- Where a drone's arm leaves its hull, a tube passes through a wider socket made of two half shells. This part seals the ring between them and ties the halves together. 600 a year.
- Distances run along the arm from the hull's centre.
- Tube: 22.2 mm outside diameter, aluminium, passing right through.
- Socket: ASA, 35 mm inside diameter as far as 212.8 mm. Its end wall then slopes out to a 22.5 mm mouth at 214.4 mm, with a 3 mm radius in the outer corner.
- Inboard, two strips that back the hull's seam end at 201.9 mm, against this part.
- The tube flexes slightly: in a hard landing, 142 N acts on the foot of the leg clamped to it, at 277 mm and 227 mm below the tube's axis. 24 N of that runs across the arm and twists the tube.
- The joint is often under water.

The part has to touch three things: the tube, both half sockets and the strips' ends. A solid ring would do that, but over a third of its plastic would be idle. I make two sleeves, each 1.3 mm thick, joined at the outer end.

The outer sleeve is 34.8 mm across, which leaves 0.1 mm of glue to the socket. The inner one is bored to 22.5 mm, about 0.14 mm clear of the tube, and holds it over nearly 12 mm. The closed end follows the slope and corner radius of the socket's end wall, so glue fills that face too.

It is printed in ASA, like the socket, standing on its open end. The pocket between the sleeves closes in a 45° roof, so it needs no support inside, where none could be removed.

The part in build123d (millimetres):

```python
"""Socket liner. Seals the tube in its socket and ties the two halves together there; z runs outward along the arm, and z = 0 lies 202 mm from the hull's centre."""

from build123d import *

WALL = 1.5
SOCKET_D = 38
SOCKET_END = 215
MOUTH_D = 22.5
LAP_T = 1.3
LAP_GLUE = 0.1
LINER_FROM = 202


def rounded(points):
    """A face through the corners (x, y, radius)."""
    face = Face(Wire.make_polygon([p[:2] for p in points]))
    for x, y, r in points:
        if r:
            face = face.fillet_2d(r, [face.vertices().sort_by_distance((x, y, 0))[0]])
    return face if face.normal_at().Z > 0 else -face


def socket_end(wall):
    """The corners at a socket's end, as distance, radius and rounding: mouth, then barrel."""
    return [(SOCKET_END + 0.6 - 0.8 * wall, MOUTH_D / 2 + WALL - wall, 1 + wall), (SOCKET_END - 1 - 0.8 * wall, SOCKET_D / 2 - wall, 4.5 - wall)]


(nose, _, _), (shoulder, barrel, blend) = socket_end(WALL + LAP_GLUE)
bore, length = MOUTH_D / 2, shoulder - LINER_FROM
outer, inner = barrel - LAP_T, bore + LAP_T
eaves = length - blend - LAP_T
section = rounded([(outer, 0, 0), (barrel, 0, 0), (barrel, length, blend), (bore + 0.5, nose - LINER_FROM - 0.1, 0), (bore, nose - LINER_FROM - 0.6, 0),
                   (bore, 0, 0), (inner, 0, 0), (inner, eaves, 0), ((inner + outer) / 2, eaves + (outer - inner) / 2, 0), (outer, eaves, 0)])
with BuildPart() as part:
    with BuildSketch(Plane.XZ):
        add(section)
    revolve(axis=Axis.Z)

result = part.part
```
